- Carries two antennas at a drone's tail, and should survive a crash backward.
- Datum: the main plate's underside, on the axis of a 3.5 mm post that stands below it; +y to the rear, z up, mm.
- Plate: 2.5 thick, ends at y 3.8. M2 screws come down through it at (±11, 0). A 4.5 soft sleeve for leads passes at (5.5, 0.4).
- Video antenna: 3 g, stem 3.3 across, foot at y 3.5, z 9, leaning back at 35 degrees above level. Two leads, 1.1 across, leave its foot, each with a plug 2.6 x 1.8 already on.
- Control antenna: a hub 4 across and 32 long, lying crosswise at y 7.8, z -3. It is changed without tools.
- Battery: 30 wide, lies on 2 mm pads on the plate's top side; its rear end stands at y 0, from z 4.5 to 26.5.
- 2,000 a year. The shop can't print rubbery plastics.

An antenna that sticks out behind will be hit, so the mount should bend and spring back. That means TPU, and here it has to be moulded. The socket's front edge stands only 0.8 mm behind the battery: a hit from behind tips the mast that far, then the socket leans on the pack and its soft wall has to give round the stem.

A flange 28 mm wide and 3.5 mm thick lies under the plate, around the post. A mast 5.4 mm wide rises behind the plate's edge to the socket. The socket is 3.0 mm across for the 3.3 mm stem, and grips it over 9.5 mm. Its floor and walls have a passage of 2.8 x 2 mm with a groove beside it: one plug goes through, its lead moves into the groove, and the second plug follows.

The control antenna snaps into a clip of 3.7 mm bore with a 2.8 mm mouth below, both measured at the centre plane. The draft opens them to 4.0 and 3.1 mm at the clip's ends, so the bore's grip on the 4 mm hub fades from the middle to nothing at the ends, while the mouth holds it in along the whole clip.

The mould parts on the centre plane, with 0.6 degrees of draft to each side, and one slide draws the socket's pin. The flange's four holes run across that pull, so they are drilled afterwards.

The part in build123d (millimetres):

```python
"""Tail mount. A flange under the plate, a clip for the dipole, and a springy mast whose closed socket grips the video antenna. The origin is where the rear post meets the plate."""

from build123d import *

M2_CLEAR = 2.2
FOOT_T = 4
BOTTOM_T = 1.2
LEG_H = 8
GUARD_H = 7.2
POST_D = 3.5
POST_H = 11
BOTTOM_TOP = FOOT_T + BOTTOM_T
GUARD_Z = BOTTOM_TOP + LEG_H
GUARD_TOP = GUARD_Z + GUARD_H
PLATE_Z = GUARD_TOP + POST_H
SIDE_POST_X, END_LEG_Y = 34.7, 44
GUARD_POSTS = [(SIDE_POST_X, 0), (-SIDE_POST_X, 0), (0, END_LEG_Y)]
TAIL_SCREWS = [(11, END_LEG_Y), (-11, END_LEG_Y)]  # countersunk
LEAD_HOLE_AT, LEAD_HOLE_D = (5.5, 44.4), 4.4  # for the video antenna's leads and plugs
AERIAL_FOOT, AERIAL_LEAN = (47.5, PLATE_Z + 9), 35
AERIAL_STEM_D = 3.3
DIPOLE_AT = (51.8, PLATE_Z - 3)
DIPOLE_HUB_D = 4
TAIL_W, TAIL_FLANGE_T, TAIL_FRONT, TAIL_DRAFT = 28, 3.5, 41, 0.6  # the tail mount
TAIL_MAST, TAIL_MAST_W = [(49, -0.5), (54, -0.5), (54, 12), (49, 9)], 5.4  # y from the craft's middle, height over the plate's underside
TAIL_WALL, TAIL_GRIP, CLIP_MOUTH = 1.6, 0.3, 2.8  # socket and clip are so much smaller than what they hold
SOCKET_L, SOCKET_FLOOR = 9.5, 1
PLUG_WAY, LEAD_GROOVE = (2.8, 2), 1.2  # the antenna's two U.FL plugs pass down the socket, one after the other
UP = (Align.CENTER, Align.CENTER, Align.MIN)
DOWN = (Align.CENTER, Align.CENTER, Align.MAX)


def outline(corners):
    """A face through corners (x, y) or (x, y, radius)."""
    with BuildSketch() as sketch:
        with BuildLine():
            if len(corners[0]) == 3:
                FilletPolyline([c[:2] for c in corners], radius=[c[2] for c in corners], close=True)
            else:
                Polyline(corners, close=True)
        make_face()
    return sketch.face()


AERIAL = Pos(0, *AERIAL_FOOT) * Rot(AERIAL_LEAN - 90, 0, 0)
TAIL = Pos(0, END_LEG_Y, PLATE_Z)
TAIL_SOCKET = TAIL.inverse() * AERIAL
TAIL_HOLES = [((x, y - END_LEG_Y), d) for (x, y), d in ((GUARD_POSTS[2], POST_D + 0.3), (LEAD_HOLE_AT, LEAD_HOLE_D), *((at, M2_CLEAR) for at in TAIL_SCREWS))]


def plug_way():
    """The clear section of the socket and its floor: room for an antenna plug, and a groove for the lead of the plug that went before."""
    with BuildSketch() as way:
        RectangleRounded(*PLUG_WAY, 0.2)
        with Locations((0, PLUG_WAY[1] / 2)):
            SlotOverall(2 * LEAD_GROOVE, LEAD_GROOVE, rotation=90)
    return Pos(0, 0, -SOCKET_FLOOR) * way.face()


hub, way = (DIPOLE_AT[0] - END_LEG_Y, DIPOLE_AT[1] - PLATE_Z), TAIL_SOCKET * plug_way()
with BuildPart() as mount:
    with BuildSketch(Plane.YZ):
        with Locations((hub[0], 0)):
            Rectangle(DIPOLE_AT[0] - TAIL_FRONT, TAIL_FLANGE_T, align=(Align.MAX, Align.MAX))
        with Locations(hub):
            Circle(DIPOLE_HUB_D / 2 + TAIL_WALL)
            Circle((DIPOLE_HUB_D - TAIL_GRIP) / 2, mode=Mode.SUBTRACT)
            Rectangle(CLIP_MOUTH, DIPOLE_HUB_D, align=(Align.CENTER, Align.MAX), mode=Mode.SUBTRACT)
    extrude(amount=TAIL_W / 2, taper=TAIL_DRAFT)
    with BuildSketch(Plane.YZ):
        add(outline([(y - END_LEG_Y, z) for y, z in TAIL_MAST]))
    extrude(amount=TAIL_MAST_W / 2, taper=TAIL_DRAFT)
    mirror(about=Plane.YZ)
    with Locations(TAIL_SOCKET * Pos(0, 0, -SOCKET_FLOOR)):
        Cylinder(AERIAL_STEM_D / 2 + TAIL_WALL, SOCKET_FLOOR + SOCKET_L, align=UP)
    extrude(way, SOCKET_FLOOR + SOCKET_L, mode=Mode.SUBTRACT)
    with Locations(TAIL_SOCKET):
        Cylinder((AERIAL_STEM_D - TAIL_GRIP) / 2, SOCKET_L, align=UP, mode=Mode.SUBTRACT)
    for at, d in TAIL_HOLES:
        with Locations(at):
            Cylinder(d / 2, TAIL_FLANGE_T, align=DOWN, mode=Mode.SUBTRACT)

result = mount.part
```
